A motor shaft must turn a small encoder shaft without lost motion, since one count is only 0.0055°. Both shaft ends are 16 mm across and 3.7 mm apart, each with a slot 4 mm wide and 4.1 deep across its face, the two slots at right angles. The axes may be a few hundredths of a millimetre out of line, the motor shaft grows lengthwise as it warms to 100 °C and at times 120 °C, and the disc asks 10 mN m at peak acceleration; the encoder must pull straight off for service. The yearly number is 20,000.

Crossed slots suit a sliding cross: a 2.5 mm disc with a tongue on each face, the two at right angles. It slides sideways to take up misalignment and pulls apart by hand. The disc leaves 0.6 mm to each shaft end, and the 4 mm tongues stay clear of the slot floors, so heat growth pushes on nothing.

A plain tongue needs play to slide, and play is lost counts. Each tongue is therefore slit. One half is solid; the other is a lip 0.85 mm thick with a small bead near its tip. Free, the tongue measures 4.09 mm, so the lip stays sprung in the 4 mm slot and follows the wear. Hot, it should still press with about 4 N and pass some 30 mN m without play, to be tested.

That spring force must survive 120 °C, which is why it is PEEK. Moulding forms tongues and slits together, and a slide forms the beads.

The model, in build123d:

```python
"""Encoder coupling. The cross of an Oldham coupling, greased. Each tongue is slit: its lip presses the solid flank on the slot's wall,
hot still with 4 N (30 mN m against the 10 that the disc asks at peak acceleration), and follows the wear."""

from build123d import *

TAIL_D = 16
SLOT_W = 4
COUPLING_T = 2.5
COUPLING_BORE = 6
TONGUE_H = 4
TONGUE_GRIP, TONGUE_SLIT, TONGUE_LIP, TONGUE_BEAD = 0.09, 1.05, 0.85, 0.2


def outline(points, plane=Plane.XY):
    """A sketch through corners (x, y) or (x, y, corner radius)."""
    twice_area = sum(a[0] * b[1] - b[0] * a[1] for a, b in zip(points, points[1:] + points[:1]))
    points = points if twice_area > 0 else points[::-1]
    with BuildSketch(plane) as sketch:
        Polygon(*[p[:2] for p in points], align=None)
        for radius in {p[2] for p in points if len(p) > 2}:
            corners = [Vector(*p[:2]) for p in points if p[2:] == (radius,)]
            fillet([v for v in sketch.vertices() if any((Vector(v) - c).length < 1e-6 for c in corners)], radius)
    return sketch.sketch


def tongue_halves():
    """Across a tongue and out from the disc: the solid half, and the lip with its bead."""
    flank, root, tip = (SLOT_W + TONGUE_GRIP) / 2, COUPLING_T / 2, COUPLING_T / 2 + TONGUE_H
    lip = flank - TONGUE_BEAD
    back = lip - TONGUE_LIP
    return ([(-flank, root), (back - TONGUE_SLIT, root), (back - TONGUE_SLIT - 0.05, tip), (0.4 - flank, tip), (-flank, tip - 0.7)],
            [(back, root), (lip, root), (lip, tip - 1.7), (flank, tip - 1), (flank, tip - 0.6), (flank - 0.4, tip), (back + 0.05, tip)])


with BuildPart() as coupling:
    Box(TAIL_D, TAIL_D, COUPLING_T)
    for plane in (Plane.XZ, Plane.YZ.rotated((180, 0, 0))):
        for half in tongue_halves():
            extrude(outline(half, plane), amount=TAIL_D / 2, both=True)
    Cylinder(TAIL_D / 2, COUPLING_T + 2 * TONGUE_H, mode=Mode.INTERSECT)
    Hole(COUPLING_BORE / 2)

result = coupling.part
```
